A robot's elbow is driven from the shoulder: a crank there and an equal lever on the forearm stay parallel, and this part couples them.
- Two parallel 8 mm steel pins, 277 mm apart, each on a 24 mm lever. The levers swing 120°, from 30° to 150° off the line between the pins.
- Drive torque: 30.5 Nm at peak, both ways, so the part is pushed as well as pulled.
- At the shoulder the pin stands 8.8 mm out of the crank, and a screw head closes it. At the forearm the pin crosses a slot 9 mm wide.
- With the arm straight, the elbow's own 10 mm pin lies 12 mm beside the line between the pins and 21 mm along it from the lower one.
- No greasing.
- 40 a year; weight counts, as the arm carries it.

At both ends of the swing the lever's arm is only 24 sin 30° = 12 mm, so the force is 30.5 / 0.012 = 2.5 kN. Pushing is the hard case for a bar 277 mm long.

I mill it from 7075 plate, 8 mm thick, which leaves 0.5 mm on each side in the forearm's slot. The shank is 10 mm wide. Its weak direction is the thickness: I = 10 x 8³ / 12 = 427 mm⁴, which buckles at 3.9 kN with pinned ends, about 1.5 times the load. Steel would be stiffer but almost three times as heavy. A much wider shank would touch the elbow's pin; at 10 mm there are 2 mm between them.

The eyes are 16 mm round, with 10 mm bores for lined bronze bushes that run dry, at 2,540 / (8 x 8) = 40 MPa. Both are reamed in one set-up, so they are parallel and at the right distance. Hollow radii of 12 mm lead from eye to shank.

The part in build123d (millimetres):

```python
"""Elbow link."""

import math
from functools import cache
from build123d import *

UPPER_ARM = 277
X = Vector(1, 0, 0)
Y = Vector(0, 1, 0)
Z = Vector(0, 0, 1)
CUT = Mode.SUBTRACT
FAR = 1000
LEAD = 0.4                        # lead-in chamfer of the bushes' seats


def polar(r, degrees):
    return r * math.cos(math.radians(degrees)), r * math.sin(math.radians(degrees))


def belt(*wheels):
    """The outline that a belt takes anticlockwise round wheels (u, v, radius); a negative radius is a hollow."""
    runs, edges = [], []
    for (u0, v0, r0), (u1, v1, r1) in zip(wheels, wheels[1:] + wheels[:1]):
        out = math.degrees(math.atan2(v1 - v0, u1 - u0) - math.acos((r0 - r1) / math.hypot(u1 - u0, v1 - v0)))
        runs.append((Vector(u0, v0) + polar(r0, out), Vector(u1, v1) + polar(r1, out), out))
    for k, (u, v, r) in enumerate(wheels):
        if r:
            turn = (runs[k][2] - runs[k - 1][2]) % 360 - 360 * (r < 0)
            edges.append(Edge.make_three_point_arc(runs[k - 1][1], Vector(u, v) + polar(r, runs[k - 1][2] + turn / 2), runs[k][0]))
        edges.append(Edge.make_line(*runs[k][:2]))
    return Face(Wire(edges))


def sheet_of(axis, at):
    """The sketch plane across an axis: (y, z) across x, (x, z) across y, (x, y) across z."""
    return {"x": Plane.YZ.offset(at), "y": Plane.XZ.offset(-at), "z": Plane.XY.offset(at)}[axis]


def pad(sketch, axis, lo=-FAR, hi=FAR, mode=Mode.ADD):
    extrude(sheet_of(axis, lo) * sketch, hi - lo, dir={"x": X, "y": Y, "z": Z}[axis], mode=mode)


def turned(*corners, at=Plane.XY, mode=Mode.ADD):
    """Revolves corners (diameter, z), or (diameter, z, chamfer), about the plane's axis."""
    points, path = [Vector(c[0] / 2, c[1]) for c in corners], []
    for k, p in enumerate(points):
        edge = (*corners[k], 0)[2]
        path += [p + (q - p).normalized() * edge for q in (points[k - 1], points[(k + 1) % len(points)])] if edge else [p]
    revolve(Face(Wire.make_polygon([at.from_local_coords((p.X, 0, p.Y)) for p in path])), Axis(at.origin, at.z_dir), mode=mode)


def bore(d, start, way, depth):
    """A seat with a lead-in at its mouth."""
    turned((0, 0), (d + 2 * LEAD, 0), (d, LEAD), (d, depth), (0, depth), at=Plane(Vector(start), z_dir=way), mode=CUT)


def link(length, eye, shank, thickness, bush):
    blend = 1.5 * eye
    x, y = 2 * eye, shank + blend
    pad(belt((0, 0, eye), (x, -y, -blend), (length - x, -y, -blend), (length, 0, eye), (length - x, y, -blend), (x, y, -blend)), "z", 0, thickness)
    for x in (0, length):
        bore(bush, (x, 0, thickness), -Z, thickness)


ELBOW_LINK_T = 8


@cache
def make_elbow_link():
    with BuildPart() as bar:
        link(UPPER_ARM, 8, 5, ELBOW_LINK_T, 10)
    return bar.part


result = make_elbow_link()
```
